An arm swings through 76° on this shaft, a few times an hour. The arm's hub is 130 long, has a 60 mm bore with a keyway for an 18 x 11 x 70 key, the keyway's floor 34.7 from the axis, and sits in the middle. Two M10 set screws in the hub press on the shaft 20 mm either side of the middle, a quarter turn from the key.

The shaft turns in two sealed pillow blocks for 60 mm, centred 222 from the middle. Their inner rings reach from 196 to 262 and are held by set screws.

The arm's cylinder acts on the arm itself, so the key only has to make the shaft turn with the hub. The bearings, though, see up to 17.5 kN each when the cylinder stalls on a stop. Water and fine grit get everywhere. Order quantity is 24 a year.

Hub and bearings all want 60 mm, so one plain diameter does, and ground, hardened shafting can be bought in that size. It only has to be cut to length, chamfered and given a keyseat, though its skin, at about 60 HRC, takes an abrasive wheel for the cut and a carbide cutter for the keyseat. A stepped shaft would locate the bearings, but their set screws already do.

The worst bending is at the hub's end, 157 mm from the bearing's centre: 17,500 × 157 / 21,200 = 130 MPa in a 60 mm section, moderate for shaft steel.

I cut it to 530 mm, so 3 mm stand out of each bearing ring and the set screws bear on full shaft. Sharp ends would catch in the hub and the bearing rings and cut hands, so each has a chamfer of 1.5 mm at 45°, which lies within those 3 mm.

The keyseat is milled in the middle, 18 wide, 70 long and 6.6 deep, with round ends that keep the key from creeping. It lies wholly inside the hub, away from the most heavily bent section at the hub's ends. DIN 6885 would have it 7.0 deep; at 6.6 the key's top stands 34.4 from the axis, which still clears the floor of this hub's keyway by 0.3.

The model, in CadQuery:

```python
"""Swing shaft."""

import cadquery as cq

SWING_SHAFT, SWING_KEY = (60, 530), (18, 11, 70)
END_CHAMFER = 1.5  # leads the shaft into the hub and the bearing rings


def keyseat(key, d, z):
    """A round-ended keyseat on the +x side of a shaft about z, 0.6 of the key's height deep."""
    w, h, length = key
    return (
        cq.Workplane("YZ", origin=(key_floor(key, d), 0, z))
        .slot2D(length, w, 90)
        .extrude(h)
    )


def key_floor(key, d):
    return round(d / 2 - 0.6 * key[1], 1)


shaft = (
    cq.Workplane("XY")
    .cylinder(SWING_SHAFT[1], SWING_SHAFT[0] / 2)
    .edges("%CIRCLE")
    .chamfer(END_CHAMFER)
    .cut(keyseat(SWING_KEY, SWING_SHAFT[0], 0))
)

result = shaft
```
